- Body of a four-finger gripper that picks small food packs.
- Datum: the gripper's axis and the flange face of the air cylinder above; depths go down.
- Cylinder: 16 mm pilot, 10 mm long; four M3 screws on a 38 mm circle.
- Its rod moves a 26 mm spool, at depth 19 to 31 when open, 6 mm upward to close.
- Four fingers, 10 mm thick, swing 21° on 3 × 20 mm pins, 26 mm off the axis at depth 22. Their inner ends engage the spool.
- Cartons' upper edges come within 38 mm of the flange face.
- Load: about 60 N on each pin.
- New product formats bring new grippers; fragments must be easy to see. 400 a year.

Changing formats and 400 pieces a year make a mould hard to justify, so the hub is printed in PA12 powder. That also gives four slots and a stepped bore in one light piece. The powder must be blue throughout, which stands out against food: dye goes only a few tenths of a millimetre deep, and fragments would show a white core.

Two crossed lugs, 64 mm long and 20 mm wide, carry the pins. Slots of 10.6 mm give each finger 0.3 mm a side and leave 4.7 mm cheeks. The pin presses on them with 60 / (2 × 4.7 × 3) = 2.1 N/mm².

The centre is bored 28 mm for the spool, which stops 3 mm short of the bore's end when closed. Above it, a 16.2 mm bore takes the cylinder's pilot. Printed threads would wear, so four 4 mm holes take pressed-in M3 inserts.

The hub is 32 mm high and stays 6 mm above the cartons.

The part in CadQuery (millimetres):

```python
"""Gripper hub: its underside on z = 0, the cylinder's flange face on z = 32. The three _Z values are heights in the machine."""

import cadquery as cq

CYLINDER_Z = 1188
CYLINDER_PCD = 38
GRIP_HUB_Z = 1156
FINGER_R = 26
FINGER_Z = 1166
FINGER_T = 10

high, pivot = CYLINDER_Z - GRIP_HUB_Z, FINGER_Z - GRIP_HUB_Z

lugs = (
    cq.Workplane("XZ")
    .polyline([(-32, 0), (32, 0), (32, 16), (24, high), (-24, high), (-32, 16)])
    .close()
    .extrude(10, both=True)
)
slots = (
    cq.Workplane("XY")
    .polarArray(FINGER_R, 0, 360, 4)
    .rect(26, FINGER_T + 0.6)
    .extrude(pivot + 10)
)
pins = (
    cq.Workplane("XZ")
    .pushPoints([(-FINGER_R, pivot), (FINGER_R, pivot)])
    .circle(1.5)
    .extrude(10, both=True)
)

hub = (
    lugs.union(lugs.rotate((0, 0, 0), (0, 0, 1), 90))
    .union(cq.Workplane("XY").circle(19).extrude(high))
    .faces("<Z").workplane(origin=(0, 0, 0))
    .hole(28, high - 10)
    .faces(">Z").workplane(origin=(0, 0, high))
    .hole(16.2, 10)  # for the cylinder's pilot
    .faces(">Z").workplane(origin=(0, 0, high))
    .polarArray(CYLINDER_PCD / 2, 0, 360, 4)
    .hole(4, 7)  # for threaded inserts
    .cut(slots)
    .cut(pins)
    .cut(pins.rotate((0, 0, 0), (0, 0, 1), 90))
)

result = hub
```
